Eight columns stand inside a welded driving base and carry its cover; four of them also carry the cabinet above.

- Datum: the ground. The steel floor plate spans z 25 to 35; the cover's underside lies at z 190.
- From above come M8 screws, which reach up to 20 mm below z 190.
- Load: cabinet, arm and cargo, 300 kg on four columns, or about 740 N each. Braking at 1.5 m/s² adds about 113 N sideways at the top.
- Dry inside, with some oil mist.
- 1,600 a year.

The load is small, so the column should be the cheapest thing that welds in square and takes a thread. I saw it from 25 mm round S235 bar, 165 mm long. That runs from the underside of the floor up to the cover, so it can pass through the floor and be welded with its end on the table.

Sideways load bends it at the floor's top with 113 × 155 = 17.5 N m. Over a section modulus of 1,534 mm³ that is 11.4 MPa.

An M8 thread 25 mm deep takes the longest screw with 5 mm to spare and leaves 8.5 mm of steel round it. It is tapped after welding, through one jig for all eight, so weld distortion doesn't move the pattern.

The part in build123d (millimetres):

```python
"""Pillar. z = 0 is its lower end, level with the floor's underside, 25 above the ground."""

from build123d import *

BASE_H = 200
GROUND_GAP = 25
FLOOR_T = 10
FLOOR_TOP = GROUND_GAP + FLOOR_T
COVER_T = 10
WEB_H = BASE_H - COVER_T - FLOOR_TOP
PILLAR_D = 25
PILLAR_TAP = 25
PILLAR_L = FLOOR_T + WEB_H
LOW = (Align.CENTER, Align.CENTER, Align.MIN)
HIGH = (Align.CENTER, Align.CENTER, Align.MAX)
d = PILLAR_D
length = PILLAR_L
depth = PILLAR_TAP

with BuildPart() as bar:
    Cylinder(d / 2, length, align=LOW)
    with Locations((0, 0, length)):
        Cylinder(4, depth, align=HIGH, mode=Mode.SUBTRACT)

result = bar.part
```
